A robot's thigh has an actuator hanging at its back from a horn of the frame. It needs a cover over the top and a guard down the rear, in one piece.

From the hip's pivot, with y rearward and z up:
- the horn's top is flat at z = −1 and has M3 threads at y = 60 and y = 90, on the middle line;
- the actuator hangs from y = 118, z = −14, and is 60 mm across at its thickest;
- when the leg swings 30° back, the hip's joint dips close to the horn, between x = ±16 and as far back as y = 45, and the leg's 6 mm cable comes down there too;
- a slanted hoop, 4 mm thick, comes round from the front of the thigh and ends at y = 66 on both sides. It is screwed from outside at x = ±70, y = 56, z = −242, and needs something behind it there.

The rear may take a push of 100 N from a hand or a door frame. Sixty are needed each year, painted to match the robot's other covers.

I join three shapes: a saddle over the horn, a strap down the back, and the rear half of the hoop. As one sintered nylon print they need no joints between them.

The saddle is a shallow tray with a 4 mm top, sides of 2.6 to 2.7 mm and a rear wall of 7 mm. It rises 14° to the rear, and two round feet reach down from it to the horn's flat, where M3 screws hold it. Its front edge has a notch 48 mm wide, back to about y = 49, for the hip's joint and the cable.

The strap spans about 165 mm between saddle and hoop. A push of 100 N in the middle gives 100 × 165 / 4 = 4,125 N mm. At 32 × 4 mm it would see 48 MPa, close to nylon's strength. A rib 26 mm wide and 4 mm high brings that to about 14 MPa. It lies outside, so it takes no room from the actuator.

At each end of the hoop a lug 7 mm thick reaches forward behind the front piece and takes its tapping screw.

The model, in build123d:

```python
"""Cage tail. The saddle over the knee actuator, and the rear strap down to the hoop."""

import math
from bisect import bisect
from functools import cache
from itertools import accumulate
from types import SimpleNamespace as Sizes
from build123d import *

RIGHT, LEFT = -1, 1
SIDES = {RIGHT: "right", LEFT: "left"}
CLEAR = {2: 2.4, 2.5: 2.9, 3: 3.4, 4: 4.5, 5: 5.5, 6: 6.6}  # ISO 273 clearance holes
SINK = {2.5: 5, 3: 6, 4: 8, 5: 9.5, 6: 11}  # counterbores for ISO 4762 heads
TAPPER = Sizes(clear=2.6, pilot=1.7, head=4.8, boss=7, mouth=4)  # round a 2.2 self-tapping screw
KNEE_ANCHOR = (118, -14)
LAPS = Sizes(hoop=(70, 56, -242), root=(72, -228), loop=(54, -11, -394), seam=-386, thick=7)  # the screwed joints in the cage's sides
CAGE_WALL = 4
TAIL_JOINT = 66
SADDLE_TILT = 14
TAIL_SCREWS = ((0, 60), (0, 90))
CAGE_ROWS = [(-445, -50, 50, -42, 50, 2, 10), (-415, -58, 58, -58, 70, 2, 10), (-373, -68, 68, -73, 88, 2.1, 5), (-308, -81, 81, -91, 110, 2.3, -5),
             (-250, -82, 82, -97, 130, 2.4, -5), (-190, -81, 81, -96, 150, 2.4, -5), (-124, -80, 80, -89, 160, 2.4, -5), (-70, -78, 78, -80, 160, 2.8, -5),
             (40, -72, 72, -46, 146, 2.8, -5)]
CUT, KEEP = Mode.SUBTRACT, Mode.INTERSECT
DOWN, UP = (Align.CENTER, Align.CENTER, Align.MAX), (Align.CENTER, Align.CENTER, Align.MIN)
SIDE = Plane.YZ  # sketches in (y, z)
UPRIGHT = Plane(origin=(0, 0, 0), x_dir=(0, 0, 1), z_dir=(0, 1, 0))  # rows of (z, x0, x1, y0, y1)
LENGTHWISE = Plane(origin=(0, 0, 0), x_dir=(0, 1, 0), z_dir=(0, 0, 1))  # rows of (y, x0, x1, z0, z1)
FACING = {"+X": Rot(0, 90, 0), "-X": Rot(0, -90, 0), "+Y": Rot(-90, 0, 0), "-Y": Rot(90, 0, 0), "+Z": Rot(0, 0, 0), "-Z": Rot(180, 0, 0)}


def polar(r, angles, centre=(0, 0)):
    return [(centre[0] + r * math.cos(math.radians(a)), centre[1] + r * math.sin(math.radians(a))) for a in angles]


def on(face, level, spots=((0, 0),)):
    """Places on a face that looks along +X, -Y and so on; spots hold the two other coordinates."""
    k = "XYZ".index(face[1])
    return [Pos(*spot[:k], level, *spot[k:]) * FACING[face] for spot in spots]


def outline(corners, plane=Plane.XY):
    """A sketch through corners (u, v), or (u, v, radius) where they are rounded."""
    with BuildSketch(plane) as sketch:
        with BuildLine():
            Polyline(*[c[:2] for c in corners], close=True)
        make_face()
        for u, v, radius in (c for c in corners if len(c) > 2):
            fillet(sketch.vertices().sort_by_distance((u, v, 0))[0], radius)
    return sketch.sketch


def oblong(u0, u1, v0, v1, radius, plane=Plane.XY):
    return outline([(u0, v0, radius), (u1, v0, radius), (u1, v1, radius), (u0, v1, radius)], plane)


def wrapped(circles, plane=Plane.XY):
    """A sketch that runs anticlockwise round circles (u, v, radius); a negative radius is a hollow."""
    pairs = list(zip(circles, circles[1:] + circles[:1]))
    normals = [math.degrees(math.atan2(b[1] - a[1], b[0] - a[0]) - math.acos((a[2] - b[2]) / math.dist(a[:2], b[:2]))) for a, b in pairs]
    with BuildSketch(plane) as sketch:
        with BuildLine():
            for (a, b), before, after in zip(pairs, normals[-1:] + normals, normals):
                turn = (after - before) % 360 if a[2] > 0 else -((before - after) % 360)
                if a[2]:
                    ThreePointArc(*polar(a[2], (before, before + turn / 2, after), a))
                Line(*polar(a[2], [after], a), *polar(b[2], [after], b))
        make_face()
    return sketch.sketch


def block(x, y, z, mode=Mode.ADD):
    """A box between the bounds x, y and z."""
    with Locations((sum(x) / 2, sum(y) / 2, sum(z) / 2)):
        Box(abs(x[1] - x[0]), abs(y[1] - y[0]), abs(z[1] - z[0]), mode=mode)


def bosses(places, d, height):
    with Locations(*places):
        Cylinder(d / 2, height, align=UP)


def holes(places, d, depth, lead_in=0):
    with Locations(*places):
        Cylinder(d / 2, depth, align=DOWN, mode=CUT)
        if lead_in:
            Cone(d / 2, d / 2 + lead_in, lead_in, align=DOWN, mode=CUT)


def screw_holes(places, size, depth, sunk=0):
    holes(places, CLEAR[size], depth)
    if sunk:
        holes(places, SINK[size], sunk)


def wells(places, d, height=150):
    """The way for a screw and its driver, outward from the seat of its head."""
    with Locations(*places):
        Cylinder(d / 2, height, align=UP, mode=CUT)


def section(x, y0, y1, z0, z1, n, mid):
    """The outline across X at x, widest at mid. n: 2 an ellipse, 3 full, 6 nearly square; (above, below)."""
    y, half, edges = (y0 + y1) / 2, (y1 - y0) / 2, []
    for high, power in zip((z1 - mid, z0 - mid), n):
        turns = [k * math.pi / 400 for k in range(401)]
        rise = [abs(math.sin(t)) ** (2 / power) if 0 < k < 400 else 0 for k, t in enumerate(turns)]
        fine = [Vector(x, y + half * math.copysign(abs(math.cos(t)) ** (2 / power), math.cos(t)), mid + high * r) for t, r in zip(turns, rise)]
        run = [0, *accumulate((b - a).length for a, b in zip(fine, fine[1:]))]
        spots = [(bisect(run, s := run[-1] * k / 12) - 1, s) for k in range(1, 12)]
        points = [fine[0], *(fine[i] + (fine[i + 1] - fine[i]) * ((s - run[i]) / (run[i + 1] - run[i])) for i, s in spots), fine[-1]]
        ways = [Vector(0, 0, way * high).normalized() * (run[-1] / 12) for way in (1, -1)]
        edges.append(Edge.make_spline(points, ways, parameters=list(range(13)), scale=False))
    return Wire(edges)


def evened(rows, count):
    """Rows at even steps, on curves that pass through the given ones and never overshoot them."""
    flat = [(*r[:5], *(r[5] if isinstance(r[5], tuple) else (r[5], r[5])), r[6]) for r in rows]
    steps = [math.hypot(b[0] - a[0], max(abs(v - u) for u, v in zip(a[1:5], b[1:5]))) for a, b in zip(flat, flat[1:])]
    rates = [[(v - u) / h for u, v in zip(a, b)] for a, b, h in zip(flat, flat[1:], steps)]
    slopes = [rates[0], *([2 * p * q / (p + q) if p * q > 0 else 0 for p, q in zip(a, b)] for a, b in zip(rates, rates[1:])), rates[-1]]
    out = []
    for i in range(count):
        s, k = i * sum(steps) / (count - 1), 0
        while k < len(steps) - 1 and s > steps[k]:
            s, k = s - steps[k], k + 1
        t, h = s / steps[k], steps[k]
        r = [(1 + 2 * t) * (1 - t) ** 2 * a + t * (1 - t) ** 2 * h * p + t * t * (3 - 2 * t) * b + t * t * (t - 1) * h * q
             for a, b, p, q in zip(flat[k], flat[k + 1], slopes[k], slopes[k + 1])]
        out.append((*r[:5], (r[5], r[6]), r[7]))
    return out


@cache
def lofted(rows, wall, ends, at):
    first, last = rows[0][0], rows[-1][0]
    start, end = (first + wall * ends[0], last - wall * ends[1])
    rows = [(start + (r[0] - first) * (end - start) / (last - first), r[1] + wall, r[2] - wall, r[3] + wall, r[4] - wall, *r[5:]) for r in rows]
    plane = LENGTHWISE if at == "y" else UPRIGHT
    return Solid.make_loft([plane * section(*r) for r in evened(rows, 2 * len(rows))])


def skin(rows, wall=0, ends=(1, 1), along="z"):
    """A smooth body through rows. With a wall: the room inside it, closed (1) or open (-1) at each end."""
    return lofted(tuple(rows), wall, ends, along)


HORN_TOP = KNEE_ANCHOR[1] + 13


@cache
def cage_shell():
    with BuildPart() as shell:
        add(skin(CAGE_ROWS))
        add(skin(CAGE_ROWS, CAGE_WALL, (-1, -1)), mode=CUT)
    return shell.part


def lap_faces(lap):
    x, *spot = lap
    return on("+X", x, [spot]) + on("-X", -x, [spot])


def lap_lugs(lap, root):
    """Lugs that stand on a strap at root, and reach behind the next one to take its screw."""
    x, *spot = lap
    for s in SIDES:
        extrude(wrapped([(*spot, 4), (*root, 4)], SIDE.offset(s * x)), amount=-s * LAPS.thick)
    pillars(lap_faces((x - LAPS.thick, *root)), 7, skin(CAGE_ROWS, 1))
    holes(lap_faces(lap), TAPPER.pilot, LAPS.thick)


HOOP = [(-120, -300), (-40, -298, 120), (30, -252, 200), (170, -130), (170, -156), (40, -268, 200), (-36, -317, 120), (-120, -319)]


def pillars(places, d, within, height=150):
    """Bosses that rise from their places to the wall of a shell."""
    with BuildPart(mode=Mode.PRIVATE) as rods:
        bosses(places, d, height)
        add(within, mode=KEEP)
    add(rods.part)


def screw_seats(places, size, floor):
    seats = [place * Pos(0, 0, floor) for place in places]
    screw_holes(seats, size, floor)
    wells(seats, SINK[size] + 0.2)


seat = Plane(Pos(0, 0, HORN_TOP + 1) * Rot(SADDLE_TILT, 0, 0))
with BuildPart(mode=Mode.PRIVATE) as rib:
    add(skin(CAGE_ROWS, -CAGE_WALL, (0, 0)))
    add(skin(CAGE_ROWS, 1, (-1, -1)), mode=CUT)
    block((-13, 13), (120, 180), (-156, HORN_TOP + 28), KEEP)
with BuildPart() as tail:
    extrude(outline(HOOP, SIDE), amount=100, both=True)
    block((-16, 16), (120, 180), (-160, HORN_TOP + 30))
    block((-100, 100), (-130, TAIL_JOINT), (-330, -100), CUT)
    add(cage_shell(), mode=KEEP)
    add(rib.part)
    extrude(outline([(-44, 16, 8), (44, 16, 8), (48, 154, 42), (-48, 154, 42)], seat.offset(-14)), amount=18)
    extrude(outline([(-41, 0), (41, 0), (45, 147, 39), (-45, 147, 39)], seat.offset(-14)), amount=14, mode=CUT)
    extrude(oblong(-24, 24, 0, 51, 8, seat.offset(-14)), amount=20, mode=CUT)
    feet = on("+Z", HORN_TOP, TAIL_SCREWS)
    for foot, (_, y) in zip(feet, TAIL_SCREWS):
        bosses([foot], 10, y * math.tan(math.radians(SADDLE_TILT)) + 3)
    screw_seats(feet, 3, 4)
    lap_lugs(LAPS.hoop, LAPS.root)

result = tail.part
```
